A hood covers the outlet of a coating booth. This part closes its end and top, between two side walls whose inner faces are at y = ±358.5. Datum: x from the cabinet wall, y from the hood's middle, z from its lower edge.

- It hides a wall opening that reaches z = 251.
- Boards leave at z = 71 with parts 80 mm high above and below. Their rails occupy y = −250 to 215, up to z = 76, and end at x = 440; the hood must end before them.
- A lid of 270 × 600 mm, about 2.2 kg, hinges along x = 50. Its fixed leaves take M4 screws at x = 32, y = ±242 and ±278. Its stop hangs under the hood's top at x = 321.5, its safety switch at x = 336, y = −190.
- A guard below hangs on two M5 screws through the end, at z = 11, y = −283.5 and 325.5. Its position varies by half a millimetre.
- Solvent mist inside.
- 120 a year.

One folded sheet can close end and top without a seam across the hood. It is 1.5 mm DC01, cut by laser, 717 mm wide to fit between the side walls, and welded to them. It ends at x = 413, short of the rails' ends, and its top lies at z = 308. A 45 degree slope joins the two.

Parts under a board hang down to z = −9, below the hood's edge, so a sill would catch them. The mouth is therefore open at the bottom. It runs from y = −270 to 230, which leaves 20 and 15 mm beside the rails, and up to z = 171, 100 mm above the boards' underside.

The lid opening is 603 × 273 mm, at least 1.5 mm clear of the lid. A strip 48.5 mm wide remains at the cabinet for the hinge holes. The guard's two holes are 6 mm wide for M5, which takes up its half millimetre.

The part in CadQuery (millimetres):

```python
"""Outfeed wrap."""

import math
import cadquery as cq

CLEAR = {3: 3.4, 4: 4.5, 5: 5.5, 6: 6.6, 8: 9}  # ISO 273 medium
WIDTH = 800
SIDE_X = WIDTH / 2
SHEET = 1.5
BEND_R = 1.5
SETBACK = SHEET + BEND_R  # from the outside of a flange to the start of its bend
HINGE_HOLES = 36
HINGE_REACH = 18
HOOD_FRONT = 130
HOOD_DEPTH = 720
HOOD_Y = HOOD_FRONT + HOOD_DEPTH / 2
OUTFEED = dict(reach=413, bottom=829, top=1137, run=45, rise=45)
MOUTH_W = 500
MOUTH_TOP = 1000
LID_X = 450
LID_W = 270
LID_L = 600
LID_HINGES = (-260, 260)
FRONT_EDGE_Y = 270
BOARD_RANGE = (50, 400)
GUARD_Y = (222, 800)
GUARD_EAR = 22
GUARD_EAR_Z = 840
GUARD_EAR_HOLE = 6
GUARD_EAR_YS = (GUARD_Y[0] - BEND_R - SETBACK - GUARD_EAR / 2, GUARD_Y[1] + BEND_R + SETBACK + GUARD_EAR / 2)


def about(size, middle=0):
    return middle - size / 2, middle + size / 2


def edges_at(*places):
    """The bend edges across the sheet, by their (y, z)."""
    first, second = (cq.selectors.NearestToPointSelector((0, y, z)) for y, z in places)
    return first + second


def hood_wrap(hood, side):
    """End, slope and top of a hood, seen from outside its end; origin at the middle of its lower edge."""
    width, h, slope = HOOD_DEPTH - 2 * SHEET, hood["top"] - hood["bottom"], math.degrees(math.atan2(hood["run"], hood["rise"]))
    first, second = (SHEET * math.tan(math.radians(a / 2)) for a in (slope, 90 - slope))
    outer = [(h - hood["rise"], 0), (h, -hood["run"])]
    inner = [(h - hood["rise"] - first, -SHEET), (h - SHEET, -hood["run"] - second)]
    sheet = (
        cq.Workplane("YZ")
        .polyline([(0, 0), *outer, (h, -hood["reach"]), (h - SHEET, -hood["reach"]), *reversed(inner), (0, -SHEET)])
        .close()
        .extrude(width / 2, both=True)
        .edges(edges_at(*outer))
        .fillet(SETBACK)
        .edges(edges_at(*inner))
        .fillet(BEND_R)
    )
    middle = side * ((FRONT_EDGE_Y + BOARD_RANGE[1] / 2) - HOOD_Y)
    mouth = (
        cq.Workplane("XY")
        .box(MOUTH_W, 2 * (MOUTH_TOP - hood["bottom"]), 2 * SETBACK)
        .edges("|Z")
        .fillet(8)
        .translate((middle, 0, 0))
    )
    return sheet.cut(mouth)  # the mouth has no sill


LID_HINGE_YS = [v + w for v in LID_HINGES for w in about(HINGE_HOLES)]

h, inward = OUTFEED["top"] - OUTFEED["bottom"], lambda x: x - SIDE_X - OUTFEED["reach"]

top = cq.Workplane("XZ", origin=(0, h, 0))
lid_opening = top.center(0, inward(LID_X + LID_W / 2)).rect(LID_L + 3, LID_W + 3).extrude(SHEET)
hinge_holes = (
    cq.Workplane("XZ", origin=(0, h, 0))
    .pushPoints([(v, inward(LID_X - HINGE_REACH)) for v in LID_HINGE_YS])
    .circle(CLEAR[4] / 2)
    .extrude(SHEET)
)
ear_holes = (
    cq.Workplane("XY")
    .pushPoints([(y - HOOD_Y, GUARD_EAR_Z - OUTFEED["bottom"]) for y in GUARD_EAR_YS])
    .circle(GUARD_EAR_HOLE / 2)
    .extrude(-SHEET)
)

result = hood_wrap(OUTFEED, 1).cut(lid_opening).cut(hinge_holes).cut(ear_holes)
```
